Each carriage of our track carries an electric oil pump that needs something to hang on. The pump weighs 5.3 kg full, with its weight about 90 mm in front of its mounting face, and has two M8 threads 206 mm apart at one height. Its tank reaches 196 mm below those threads.

The tank hangs over the track's fixed rail covers, whose screw heads come to 34 mm above the carriage's deck, and it must pass them freely. In the deck are two M8 threads, 120 mm apart along the track and 44 mm behind the pump's mounting face. An empty carriage can brake at 13 m/s² along the track. Oil and paint mist are normal. Forty a year, please.

Height comes first. The tank reaches 196 mm below its screws and the covers stand 34 mm above the deck, so the screws must be more than 230 mm up. I put them at 238 mm, which leaves about 8 mm.

A single plate folded into an L is enough: 6 mm S235, laser-cut and bent with an 8 mm inner radius. The pump's overhang gives 52 N × 0.09 m = 4.7 N m, about 5 MPa at the foot of a 165 mm wide upright. Braking pushes along the plate's width, where it is far stiffer.

The upright is 165 mm wide and spreads at the top into two rounded ears, 50 mm high, for the pump's screws 206 mm apart. The 60 mm foot points back, away from the pump, so its two screws stay within reach of a key when the pump is on. All four holes are 9 mm.

The part in CadQuery (millimetres):

```python
"""Pump stand."""

import cadquery as cq

CLEAR = {4: 4.5, 6: 6.6, 8: 9, 10: 11, 12: 13.5, 16: 17.5, 20: 22}  # ISO 273
SIDES = (-1, 1)
PUMP_H = 238
PUMP_HOLE_Y = 103
MAST_W, MAST_T, MAST_R, MAST_FOOT, MAST_EAR = 165, 6, 8, 60, 25
MAST_HOLES = [(-44, s * 60) for s in SIDES]

# A bent angle with its outer corner at the origin
angle = (
    cq.Workplane("XZ")
    .polyline([
        (0, 0), (-MAST_FOOT, 0), (-MAST_FOOT, MAST_T),
        (-MAST_T, MAST_T), (-MAST_T, PUMP_H), (0, PUMP_H),
    ])
    .close()
    .extrude(MAST_W / 2, both=True)
    .edges(cq.selectors.NearestToPointSelector((0, 0, 0)))
    .fillet(MAST_R + MAST_T)
    .edges(cq.selectors.NearestToPointSelector((-MAST_T, 0, MAST_T)))
    .fillet(MAST_R)
)

# The ears at the upright's top, with the pump's holes
ears = (
    cq.Workplane("YZ", origin=(0, 0, PUMP_H))
    .slot2D(2 * (PUMP_HOLE_Y + MAST_EAR), 2 * MAST_EAR)
    .pushPoints([(s * PUMP_HOLE_Y, 0) for s in SIDES])
    .circle(CLEAR[8] / 2)
    .extrude(-MAST_T)
)

foot_holes = (
    cq.Workplane("XY")
    .pushPoints(MAST_HOLES)
    .circle(CLEAR[8] / 2)
    .extrude(MAST_T)
)

result = angle.union(ears).cut(foot_holes)
```
